- Holds an encoder's lamp and board in line with a code disc. Datum: bracket pad z = 0, rearward positive; angles from x, seen from behind.
- Pad: 43.97 mm diameter, 1.8 mm high; M2 threads at radius 20, 30°, 150° and 270°; a 2 mm hole at (-20, 0).
- Screw heads on the pad reach z = 3.82 at radius 15.2, 90°, 210° and 330°.
- Disc: 32 mm, z = 8.5 to 9.5, track radius 13.5, turning.
- Hub that carries the disc: 13.94 mm, with an 18.5 mm flange at z = 7 to 8.5, turning.
- Lamp: 4.7 mm can with a 5.4 mm rim, at (13.5, 0), its top 0.5 mm below the disc; two legs rise at x = 19.5, y = ±1.27 and plug 2.4 mm into a socket under the board.
- Board: 47 mm, 1.2 thick, underside at z = 11.9; 2 mm hole and slot at radius 21.2, 60° and 240°.
- Stay inside 48 mm diameter.
- Up to 100 °C.
- Volume: 60,000 a year.

Lamp, disc and detector must stay in line at 100 °C, so I mould the holder in PPS with 40% glass, which creeps little.

A plain bore would need play to go on the pad. I give it about 0.2 mm and add six small ribs that crush by 0.015 to 0.025 mm, which centres it. A tapered peg sets the angle.

The deck starts at z = 4.1, just above the screw heads. Three 5 mm bosses run from pad to board, so the long M2 screws squeeze solid plastic. A barrel on the deck guides the lamp's can, and the lamp's rim stops under the deck; adhesive holds it there. A post beyond the disc's edge holds the two legs under their socket.

Two moulded 1.97 mm dowels locate the board. They stand 3.2 mm above its seat, so the board is guided before the legs meet the socket.

CAD program (build123d, mm):

```python
"""Optics holder. Crush ribs centre it on the rear bracket's pad, and two dowels locate the board on it.

z runs rearward from the motor's mounting face: the pad, which is z = 0 in the brief, lies at PAD_TO = 57.8 here.
"""

import math
from build123d import *

LEAD = 0.3  # lead-in of the bore, the crush ribs and the dowels
SPIGOT_PLAY = 0.03
PAD_D, PAD_TO = 44, 57.8  # pilot of the optics holder
DISC_T = 1
DISC_AT = 66.3
TRACK_R = 13.5
OPTIC_GAP = 0.4  # on each side of the disc
HOLDER_D, HOLDER_FROM, DECK_FROM, DECK_T, DECK_BORE = 47, 56.1, 61.9, 1.5, 19.8
HOLDER_PLAY, CRUSH_RIBS, CRUSH_D, CRUSH = 0.2, 6, 1, 0.015  # crush ribs centre it on the pad without play
HOLDER_CIRCLE, HOLDER_TURN, HOLDER_BOSS_D = 20, 30, 5  # radius and angle of its three screws
CLOCK_AT, CLOCK_D, CLOCK_L = (-HOLDER_CIRCLE, 0), 1.9, 1.5  # clocking peg
LAMP_D = 4.7
LAMP_BARREL_D = 7
LAMP_LEGS_APART = 2.54
LAMP_LEGS_AT = 19.5
GUIDE_W, GUIDE_L, GUIDE_HOLE = 2.6, 5.2, 1  # the post that holds the lamp's legs under their socket
LAMP_TOP = DISC_AT - OPTIC_GAP
DETECTOR_T = 1.5
GRATING_T = 0.5
BOARD_AT = DISC_AT + DISC_T + OPTIC_GAP + GRATING_T + DETECTOR_T
DOWEL_CIRCLE, DOWEL_TURN, DOWEL_POST_D = 21.2, 60, 3.4  # two moulded dowels locate the board
DOWEL_D = 2
DOWEL_PLAY = 0.03
DOWEL_L = 3.2
BOARD_T, BOARD_HOLE = 1.2, 2.2
MOULD_DRAFT = 1
LOW = (Align.CENTER, Align.CENTER, Align.MIN)
HIGH = (Align.CENTER, Align.CENTER, Align.MAX)


def tan(degrees):
    return math.tan(math.radians(degrees))


def polar(radius, degrees):
    return radius * math.cos(math.radians(degrees)), radius * math.sin(math.radians(degrees))


def turned(corners, degrees):
    """Corners (x, y) or (x, y, radius), turned about the axis."""
    c, s = polar(1, degrees)
    return [(x * c - y * s, x * s + y * c, *rest) for x, y, *rest in corners]


def all_round(corners, count=4):
    return [corner for k in range(count) for corner in turned(corners, 360 * k / count)]


def outline(corners, plane=Plane.XY):
    """The face within corners (x, y) or (x, y, radius), counterclockwise."""
    points, bends = [Vector(*corner[:2]) for corner in corners], []
    for k, point in enumerate(points):
        radius = corners[k][2] if len(corners[k]) > 2 else 0
        back, on = (points[k - 1] - point).normalized(), (points[(k + 1) % len(points)] - point).normalized()
        half = math.acos(back.dot(on)) / 2
        crown = point + (back + on).normalized() * (radius / math.sin(half) - radius)
        bends.append((point + back * (radius / math.tan(half)), crown, point + on * (radius / math.tan(half))))
    edges = []
    for before, (start, crown, end) in zip(bends[-1:] + bends, bends):
        if (start - before[2]).length > 1e-6:
            edges.append(Edge.make_line(before[2], start))
        if (end - start).length > 1e-6:
            edges.append(Edge.make_three_point_arc(start, crown, end))
    return Face(Wire(edges)).moved(plane.location)


def section(corners):
    """A half section (radius, z) to revolve about the axis."""
    return outline(corners, Plane.XZ)


def station(z):
    return Plane.XY.offset(z)


HOLDER_SCREWS = all_round([polar(HOLDER_CIRCLE, HOLDER_TURN)], 3)
LAMP_LEGS = [(LAMP_LEGS_AT, side * LAMP_LEGS_APART / 2) for side in (-1, 1)]
DOWELS = all_round([polar(DOWEL_CIRCLE, DOWEL_TURN)], 2)

top, lean, rim, bore = DECK_FROM + DECK_T, tan(MOULD_DRAFT / 2), HOLDER_D / 2, (PAD_D + HOLDER_PLAY) / 2
up, down = lean * (BOARD_AT - top), lean * (DECK_FROM - HOLDER_FROM)
with BuildPart() as holder:
    revolve(section([(bore + LEAD, HOLDER_FROM), (rim - down, HOLDER_FROM), (rim, DECK_FROM), (rim - up, BOARD_AT), (bore + up, BOARD_AT), (bore - 0.05, top, 0.5),
                     (DECK_BORE / 2, top), (DECK_BORE / 2, DECK_FROM), (bore - down, DECK_FROM, 0.5), (bore, HOLDER_FROM + LEAD)]), Axis.Z)
    for far, spots in ((BOARD_AT, HOLDER_SCREWS), (PAD_TO, [*HOLDER_SCREWS, CLOCK_AT])):
        with BuildSketch(station(DECK_FROM)):
            with Locations(*spots):
                Circle(HOLDER_BOSS_D / 2)
        extrude(amount=far - DECK_FROM, taper=MOULD_DRAFT)
    with Locations(station(HOLDER_FROM + LEAD)), PolarLocations((PAD_D - SPIGOT_PLAY + CRUSH_D) / 2 - CRUSH, CRUSH_RIBS):
        Cone(CRUSH_D / 2, CRUSH_D / 2 + down, DECK_FROM - HOLDER_FROM - LEAD, align=LOW)
        Cone(CRUSH_D / 8, CRUSH_D / 2, LEAD, align=HIGH)
    with BuildSketch(station(top)):
        with Locations(*DOWELS):
            Circle(DOWEL_POST_D / 2)
    extrude(amount=BOARD_AT - top, taper=MOULD_DRAFT)
    with Locations(station(BOARD_AT + BOARD_T)), Locations(*DOWELS):
        Cylinder((DOWEL_D - DOWEL_PLAY) / 2, BOARD_T, align=HIGH)
        Cone((DOWEL_D - DOWEL_PLAY) / 2, DOWEL_D / 2 - LEAD, DOWEL_L - BOARD_T, align=LOW)
    with BuildSketch(station(top)):
        with Locations((LAMP_LEGS_AT, 0)):
            SlotOverall(GUIDE_L, GUIDE_W, rotation=90)
    extrude(amount=DISC_AT - top, taper=MOULD_DRAFT / 2)
    with Locations(station(PAD_TO)), Locations(CLOCK_AT):
        Cone(CLOCK_D / 2 - 0.1, CLOCK_D / 2, CLOCK_L, align=HIGH)
    with Locations((TRACK_R, 0, DECK_FROM)):
        Cone(LAMP_BARREL_D / 2, LAMP_BARREL_D / 2 - 0.07, LAMP_TOP - DECK_FROM, align=LOW)
        Cone(LAMP_D / 2 + 0.06, LAMP_D / 2 + 0.02, LAMP_TOP - DECK_FROM, align=LOW, mode=Mode.SUBTRACT)
    with Locations(station(DECK_FROM)):
        with Locations(*HOLDER_SCREWS):
            Cone(BOARD_HOLE / 2, BOARD_HOLE / 2 + 0.1, BOARD_AT - DECK_FROM, align=LOW, mode=Mode.SUBTRACT)
            Cone(BOARD_HOLE / 2 + 0.05, BOARD_HOLE / 2, DECK_FROM - PAD_TO, align=HIGH, mode=Mode.SUBTRACT)
        with Locations(*LAMP_LEGS):
            Cone(GUIDE_HOLE / 2 + 0.2, GUIDE_HOLE / 2, DISC_AT - DECK_FROM, align=LOW, mode=Mode.SUBTRACT)
    with Locations(station(top)), Locations(CLOCK_AT):  # its boss is cored out
        Cone(BOARD_HOLE / 2 - 0.1, BOARD_HOLE / 2, DECK_FROM - PAD_TO, align=HIGH, mode=Mode.SUBTRACT)

result = holder.part
```
